A punching cell has a guard frame with 76.2 mm square steel posts. We need the horizontal members that join each front post to the middle post behind it.

- The facing sides of the two posts are 923.8 mm apart.
- There are four levels on each side of the cell, and one design should serve them all.
- At one level the member also carries a tool bridge. The bridge's pad is 56 mm wide and 270 mm long, lies flat on top, and is centred 779 mm behind the front post.
- The load on that pad changes by 3 kN at each punch stroke. The member should give less than 0.1 mm there.
- Indoor factory use.
- Eight are needed a year.

The level with the bridge pad decides the section. I use S235 box tube, 76.2 mm square with a 4.76 mm wall, sawn square to 923.8 mm and welded between the posts.

As a simply supported beam with 3 kN at 779 mm, it gives about 0.06 mm and carries about 13 MPa. A 50.8 mm tube with a 3.2 mm wall would give about 0.3 mm, and its top is too narrow for the 56 mm pad. The larger tube has about 57 mm of flat between its rounded corners.

It's also as wide as the posts, so the sides of the frame come out flush. The other three levels carry less, but the same cut length serves them, so the saw needs one stop setting. The ends stay square and plain because the weld covers them.

The model, in CadQuery:

```python
"""Front bay rail."""

import cadquery as cq

TUBE = 76.2
WALL = 4.76
HALF = TUBE / 2
FRONT_Y = HALF
MID_Y = 1000 + HALF
FRONT_BAY = MID_Y - FRONT_Y - TUBE


def tube(length, size=TUBE):
    """Box tube along Z."""
    inner = size - 2 * WALL
    bore = cq.Workplane("XY").rect(inner, inner).extrude(length).edges("|Z").fillet(WALL)
    return (
        cq.Workplane("XY")
        .rect(size, size)
        .extrude(length)
        .edges("|Z")
        .fillet(2 * WALL)
        .cut(bore)
    )


result = tube(FRONT_BAY)
```
